The last gear of a robot's forearm drive is split across its width to remove play. One half is fixed to the shaft. Please design the other, which floats beside it and is pushed round by springs.

- Fixed half: module 1, 143 teeth, profile shift -0.4, with a hub of 73.96 mm on which your gear turns.
- Mating pinion: 13 teeth, shift +0.4, at 78 mm centres.
- The space between the fixed half and a collar of 86 mm diameter is 11 mm wide.
- Four coil springs, 9 mm across and 25 mm long when free, are compressed to 20 mm. They lie along a 55 mm radius with their axes on the plane between the halves, and push with 118 N each.
- For assembly, a 5 mm pin at 55 mm radius holds the halves in line.
- Seen on the face that your gear turns to the fixed half, and counted anticlockwise from the middle of a tooth, the springs' middles lie at 0, 90, 180 and 270 degrees and the pin at 135. The springs push your gear clockwise.
- It runs in oil, and 60 are needed a year.

The teeth must match the fixed half: module 1, 143 teeth, shift -0.4, which makes the gear 144.2 mm across. The springs give 4 x 118 x 0.055 = 26 N m, or about 360 N at the teeth. The flanks stay in contact all the time, so I use 16MnCr5, hobbed and case-hardened, with the bore ground to 74 mm.

The gear is 10.7 mm wide in its 11 mm space. The 0.3 mm left over lets it float.

Each spring lies half in this gear, in a pocket 10 mm wide and 4.7 mm deep, which leaves 6 mm of floor. The pocket is 27.5 mm long, so a spring drops in at its free length. A cutter would leave round corners where the spring bears, so a cross slot 16 mm wide squares that end. At least 6 mm of rim remains between slot and tooth root. A reamed 5 mm hole takes the fitter's pin.

The model, in build123d:

```python
"""J4 take-up gear."""

import cmath
import math
from collections import namedtuple
from build123d import *

Facing = namedtuple("Facing", "side box top bottom")
Pocket = namedtuple("Pocket", "side box radius top bottom")
Contour = namedtuple("Contour", "side box radius top bottom")
Groove = namedtuple("Groove", "side at d top")
Holes = namedtuple("Holes", "side points d top bottom kind sink", defaults=("through", 0))  # or blind, jigged (blind, by a twist drill), flat, seat (flat and fine-bored), reamed, tapped, tapped through, threaded (a bore)
Gear = namedtuple("Gear", "module teeth shift thinning", defaults=(0, 0.06))  # shift and thinning in modules
Spring = namedtuple("Spring", "wire d coils free fitted")
ELBOW_RISE = 200
CENTRE = (0, 0)
LEAD = 0.5  # lead-in chamfer of seats, spigots and shaft ends
PITCH = {3: 0.5, 4: 0.7, 5: 0.8, 6: 1, 8: 1.25, 10: 1.5, 12: 1.75, 16: 2, 20: 1, 22: 1.5, 25: 1.5, 25.4: 25.4 / 32, 36: 1.5}
DRILL_POINT, JIG_POINT = 140, 118
TAP_RUN_OUT = 2.5  # pitches drilled beyond a blind thread
GROOVE_WIDTH = 4
GROOVE_DEPTH = 2.4


def polar(radius, angle, at=CENTRE):
    return (at[0] + radius * math.cos(math.radians(angle)), at[1] + radius * math.sin(math.radians(angle)))


def rectangle(a0, a1, b0, b1):
    return [(a0, b0), (a1, b0), (a1, b1), (a0, b1)]


def sleeve(bore, d, low, high):
    return [(bore, low), (d, low), (d, high), (bore, high)]


def tip(gear):
    return gear.module * (gear.teeth + 2 + 2 * gear.shift)


KEY_DEPTH = {3: 1.8, 4: 2.5, 5: 3}  # DIN 6885, in the shaft
J4_AT = (0, ELBOW_RISE)
IDLER_PINION = Gear(1, 13, 0.4)
J4_WHEEL = Gear(1, 143, -0.4)
J4_HALF, J4_HUB, J4_FLOAT = 11, 74, 0.3
J4_SPRING, J4_SPRING_RADIUS = Spring(1.6, 9, 7, 25, 20), 55
J4_TAKE_UP = math.degrees((J4_WHEEL.thinning + IDLER_PINION.thinning) / J4_WHEEL.teeth)
SETTING_ANGLE = 135  # a fitter's pin holds the wound halves in line, and is drawn through a plugged hole once the cover is on
SETTING_HOLE, SETTING_PORT = ([polar(J4_SPRING_RADIUS, SETTING_ANGLE, at)] for at in (CENTRE, J4_AT))


def spring_pockets(side, face, way):
    """Half of each spring's room, open for its free length. A cross slot squares the end on which it bears."""
    seat, cuts = J4_SPRING.fitted / 2 - round(J4_SPRING_RADIUS * math.radians(J4_TAKE_UP), 2), []
    for quarter in range(4):
        for width, length in ((J4_SPRING.d + 1, J4_SPRING.free + 2.5), (J4_SPRING.d + 7, 7)):
            a, b = (complex(J4_SPRING_RADIUS + across, way * along) * 1j ** quarter for across, along in ((-width / 2, seat), (width / 2, seat - length)))
            cuts.append(Pocket(side, (*sorted((a.real, b.real)), *sorted((a.imag, b.imag))), 3.2, face, face + way * (J4_SPRING.d / 2 + 0.2)))
    return cuts


J4_TAKE_UP_BLANK = sleeve(J4_HUB, tip(J4_WHEEL), 0, J4_HALF - J4_FLOAT)
J4_TAKE_UP_CUTS = [Holes("+Z", SETTING_HOLE, 5, J4_HALF - J4_FLOAT, -1, "reamed"), *spring_pockets("+Z", J4_HALF - J4_FLOAT, -1)]
CUT = Mode.SUBTRACT


def point(side, level, at=CENTRE):
    a, b = at[:2]
    return Vector({"X": (level, a, b), "Y": (a, level, b), "Z": (a, b, level)}[side[-1]])


def sign(side):
    return -1 if side[0] == "-" else 1


def spot(side, level, at=CENTRE, angle=0):
    """A place on a side: z looks out of it, and x lies at `angle` in the side's own two coordinates."""
    return Plane(point(side, level, at), x_dir=point(side, 0, polar(1, angle)), z_dir=point(side, sign(side))).location


def sketch(axis, level, corners, radius=0):
    """A polygon with rounded corners, across an axis. A radius shrinks where its sides are too short for it."""
    places = [point(axis, level, corner) for corner in corners]
    if not any(corner[2] if len(corner) > 2 else radius for corner in corners):
        return Face(Wire.make_polygon(places))
    ways = [((places[k - 1] - p).normalized(), (places[(k + 1) % len(places)] - p).normalized()) for k, p in enumerate(places)]
    halves = [math.radians(back.get_angle(on)) / 2 for back, on in ways]
    wanted = [(corner[2] if len(corner) > 2 else radius) / math.tan(half) for corner, half in zip(corners, halves)]
    turns = []
    for k, (p, (back, on), half) in enumerate(zip(places, ways, halves)):
        if not wanted[k]:
            turns.append([p])
            continue
        run = wanted[k] * min(1, *(0.98 * (places[j] - p).length / (wanted[j] + wanted[k]) for j in (k - 1, (k + 1) % len(places))))
        turns.append([p + back * run, p + (back + on).normalized() * run * (1 / math.cos(half) - math.tan(half)), p + on * run])
    edges = []
    for turn, following in zip(turns, turns[1:] + turns[:1]):
        edges += [Edge.make_three_point_arc(*turn)] if len(turn) > 1 else []
        edges.append(Edge.make_line(turn[-1], following[0]))
    return Face(Wire(edges))


def inset(corners, by, radius=0):
    """An anticlockwise outline moved inward all round."""
    places, moved = [complex(*corner[:2]) for corner in corners], []
    for k, (p, corner) in enumerate(zip(places, corners)):
        before, after = (1j * side / abs(side) for side in (p - places[k - 1], places[(k + 1) % len(places)] - p))
        q = p + by * (before + after) / (1 + (before * after.conjugate()).real)
        moved.append((q.real, q.imag, max((corner[2] if len(corner) > 2 else radius) - by, 2)))
    return moved


def eased(profile, lead=LEAD, sharp=None):
    """A turned profile with a chamfer on each square outside corner, but for those of the diameter `sharp`."""
    places, result = [complex(d / 2, z) for d, z in profile], []
    for k, p in enumerate(places):
        before, after = p - places[k - 1], places[(k + 1) % len(places)] - p
        size = min(lead, round(0.4 * min(abs(before), abs(after)), 1))
        if p.real and size > 0.3 and 2 * p.real != sharp and abs(cmath.phase(after / before) - math.pi / 2) < 0.01:
            result += [p - size * before / abs(before), p + size * after / abs(after)]
        else:
            result.append(p)
    return [(2 * p.real, p.imag) for p in result]


def pad(axis, low, high, corners, radius=0, mode=Mode.ADD):
    extrude(sketch(axis, low, corners, radius), high - low, dir=point(axis, 1), mode=mode)


def turned(profile, axis="Z", at=CENTRE, radius=0, mode=Mode.ADD):
    section = sketch("Y", 0, [(d / 2, level, radius if d else 0) for d, level in profile])
    revolve(spot(axis, 0, at, 200) * section, Axis(point(axis, 0, at), point(axis, 1)), mode=mode)


def tap_drill(d):
    return round(d - PITCH[d] + 0.01, 1)


def hole_profile(cut):
    """A hole from its mouth down, as a turned profile."""
    depth, cone = abs(cut.top - cut.bottom), 0.5 / math.tan(math.radians((JIG_POINT if cut.kind == "jigged" else DRILL_POINT) / 2))
    mouth = [(0, 0), (cut.sink, 0), (cut.d, (cut.d - cut.sink) / 2)] if cut.sink else [(0, 0), (cut.d, 0)]
    if cut.kind in ("tapped", "reamed"):
        drill, beyond = (tap_drill(cut.d), TAP_RUN_OUT * PITCH[cut.d]) if cut.kind == "tapped" else (cut.d - 0.2, 1)
        return [*mouth, (cut.d, -depth), (drill, -depth), (drill, -depth - beyond), (0, -depth - beyond - cone * drill)]
    return [*mouth, (cut.d, -depth), (0, -depth - (cone * cut.d if cut.kind in ("blind", "jigged") else 0))]


def cutters(cut):
    """What one machined feature takes away."""
    if isinstance(cut, (Facing, Pocket, Contour)):
        outline = sketch(cut.side, cut.top, rectangle(*cut.box), getattr(cut, "radius", 0))
        if isinstance(cut, Contour):
            outline = Face(sketch(cut.side, cut.top, inset(rectangle(*cut.box), -20)).outer_wire(), [outline.outer_wire()])
        return [Solid.extrude(outline, point(cut.side, cut.bottom - cut.top))]
    if isinstance(cut, Holes):
        profile = hole_profile(cut)
    elif isinstance(cut, Groove):
        profile = sleeve(cut.d - GROOVE_WIDTH, cut.d + GROOVE_WIDTH, -GROOVE_DEPTH, 0)
    else:
        depth = abs(cut.top - cut.bottom)
        profile = [(0, 0), *([(cut.d + 2 * cut.lead, 0)] if cut.lead else []), (cut.d, -cut.lead), (cut.d, -depth), (0, -depth)]
    hole = Solid.revolve(Rot(0, 0, 200) * sketch("Y", 0, [(d / 2, level) for d, level in profile]), 360, Axis.Z)
    return [spot(cut.side, cut.top, at) * hole for at in (cut.points if isinstance(cut, Holes) else [cut.at])]


def machine(cuts, tilt=0, swing=0):
    """Takes the machined features off the piece in hand. They may be given on the piece as turned about z by `tilt`, or about y by `swing`."""
    if cuts:
        add([solid for cut in cuts for solid in cutters(cut)], rotation=(0, -swing, -tilt), mode=CUT)


def flank(gear, teeth=None):
    """(radius, half the tooth's angle) from root to tip of a 20 degree involute tooth."""
    z, m, pressure = teeth or gear.teeth, gear.module, math.radians(20)
    pitch = m * z / 2
    base, root, top = pitch * math.cos(pressure), pitch + m * (gear.shift - 1.25), pitch + m * (gear.shift + 1)
    half = (math.pi / 2 + 2 * gear.shift * math.tan(pressure) - gear.thinning) / z + math.tan(pressure) - pressure
    start = max(base, root + 0.25 * m)
    rolls = [(r, math.acos(base / r)) for r in (start, (start + top) / 2, top)]
    curve = [(r, half - math.tan(roll) + roll) for r, roll in rolls]
    return [(root, curve[0][1] + 0.2 * m / root), *curve]


def gear_sketch(gear, level):
    """A spur gear's outline, with a tooth on +x."""
    edges, side, step = [], flank(gear), 2 * math.pi / gear.teeth

    def at(radius, angle):
        return (radius * math.cos(angle), radius * math.sin(angle), level)

    for k in range(gear.teeth):
        up, down = [at(r, k * step - a) for r, a in side], [at(r, k * step + a) for r, a in reversed(side)]
        edges += [Edge.make_line(*up[:2]), Edge.make_three_point_arc(*up[1:]), Edge.make_line(up[3], down[0]), Edge.make_three_point_arc(*down[:3]),
                  Edge.make_line(*down[2:]), Edge.make_line(down[3], at(side[0][0], (k + 1) * step - side[0][1]))]
    return Face(Wire(edges))


def keyway_top(shaft, width):
    return shaft / 2 - KEY_DEPTH[width] + width + 0.2


def keyway(shaft, width, low, high):
    pad("Z", low, high, rectangle(0, keyway_top(shaft, width), -width / 2, width / 2), mode=CUT)


profile = J4_TAKE_UP_BLANK
gear = J4_WHEEL
span = None
cuts = J4_TAKE_UP_CUTS
key = 0

low, high = span or (0, profile[2][1])
rim = round(tip(gear) - 4.5 * gear.module - 1, 1)
with BuildPart() as piece:
    turned([(rim if d == tip(gear) else d, level) for d, level in eased(profile, sharp=tip(gear))])
    machine(cuts)
    if key:
        keyway(profile[0][0], key, 0, profile[-1][1])
    extrude(Face(gear_sketch(gear, low).outer_wire(), [Wire.make_circle(rim / 2 - 0.3, Plane.XY.offset(low))]), high - low, dir=(0, 0, 1), clean=False)

result = piece.part
```
